Site cables carry 903 A per phase away from this terminal. They may come from above or below, and end in NEMA four-hole lugs: 14.3 mm holes, 44.45 mm apart both ways.

The seat is an upright copper link 60 mm wide. Its M12 bus bolt is the datum; a second M12 thread lies 40 mm below. Phases stand 110 mm apart, each 90 mm higher than the one before.

A level insulating brace, 10 mm thick, has 10.5 mm wide slots centred 45 mm right of each bus bolt. They open 327 mm in front of the seat and are at least 20 mm deep. The brace's underside is 102 mm above the first phase's bolt, 12 mm above the second's and 78 mm below the third's. Earthed frame begins at 387 mm.

Faults reach 80 kA peak. Indoors, to 40 °C. Make one shape for all phases, 300 a year.

A blade that stands edge-on to the front lets lugs bolt to both faces, with cables from either end. I cut it from 10 mm copper plate, bend it once at 15 mm inside radius, and tin it.

The blade's head is 240 mm tall. The brace meets the three phases at different heights, at most 112 mm from the bolt, so 120 mm each way lets one shape serve all.

The lug holes centre 280 mm from the seat. An 80 mm lug ends at 320, and the last 25 mm stay free to enter the brace's slot by 18. That support is needed: in a fault the next phase pushes sideways with 2 x 10⁻⁷ x 80,000² x 0.11 / (0.11² + 0.09²) = 7.0 kN per metre. Unbraced, the 60 x 10 mm neck would see 7.0 x 255² / 2 / 1,000 = 230 MPa just above the bend, and could stay bent.

Two 13.5 mm holes in the foot, 40 mm apart, keep it from turning.

The model, in CadQuery:

```python
"""Output pad."""

import cadquery as cq

CLEAR = {4: 4.5, 5: 5.5, 6: 6.6, 8: 9, 10: 11, 12: 13.5, 16: 17.5, 24: 26}  # ISO 273 medium holes
BAR_W = 60
BAR_T = 10
BAR_END = 20
BAR_NEXT = 40
BAR_BEND = 15
NEMA, NEMA_HOLE, PAD, PAD_SIDE = 44.45, 14.3, 80, 45  # NEMA four-hole pad
OUTPUT_PAD = (280, 0)
PAD_TAIL = 25
OUTPUT_PAD_H = 240


def cable_pad(reach, drop, height, tail, second):
    """Stands edge-on, so that lugs bolt to both faces and cables come from above or below. Two bolts hold its foot, and a brace its tail.
    The origin is the bus bolt's centre on the seat; z points to the front and y up."""
    faces = PAD_SIDE - BAR_T / 2, PAD_SIDE + BAR_T / 2
    bar = (
        cq.Workplane("XZ")
        .moveTo(-BAR_W / 2, 0)
        .lineTo(faces[1] - BAR_BEND - BAR_T, 0)
        .tangentArcPoint((faces[1], BAR_BEND + BAR_T), relative=False)
        .lineTo(faces[1], reach)
        .lineTo(faces[0], reach)
        .lineTo(faces[0], BAR_T + BAR_BEND)
        .tangentArcPoint((faces[0] - BAR_BEND, BAR_T), relative=False)
        .lineTo(-BAR_W / 2, BAR_T)
        .close()
        .extrude(BAR_W / 2, both=True)
    )

    x0 = min(second[0] - BAR_END, -BAR_W / 2)
    y0 = min(second[1] - BAR_END, -BAR_W / 2)
    foot = cq.Workplane("XY", origin=(x0, y0, 0)).box(BAR_END - x0, BAR_W / 2 - y0, BAR_T, centered=False)

    plate = (
        cq.Workplane("XY", origin=(PAD_SIDE, -drop / 2, reach + tail / 2))
        .box(BAR_T, height + drop, PAD + abs(tail))
        .edges("|X")
        .fillet(5)
    )

    # NEMA four-hole pad
    pad_holes = (
        cq.Workplane("YZ", origin=(faces[0], -drop, reach))
        .rarray(NEMA, NEMA, 2, 2)
        .circle(NEMA_HOLE / 2)
        .extrude(BAR_T)
    )
    foot_holes = cq.Workplane("XY").pushPoints([(0, 0), second]).circle(CLEAR[12] / 2).extrude(BAR_T)

    return bar.union(foot).union(plate).cut(pad_holes).cut(foot_holes)


result = cable_pad(*OUTPUT_PAD, OUTPUT_PAD_H, PAD_TAIL, (0, -BAR_NEXT))
```
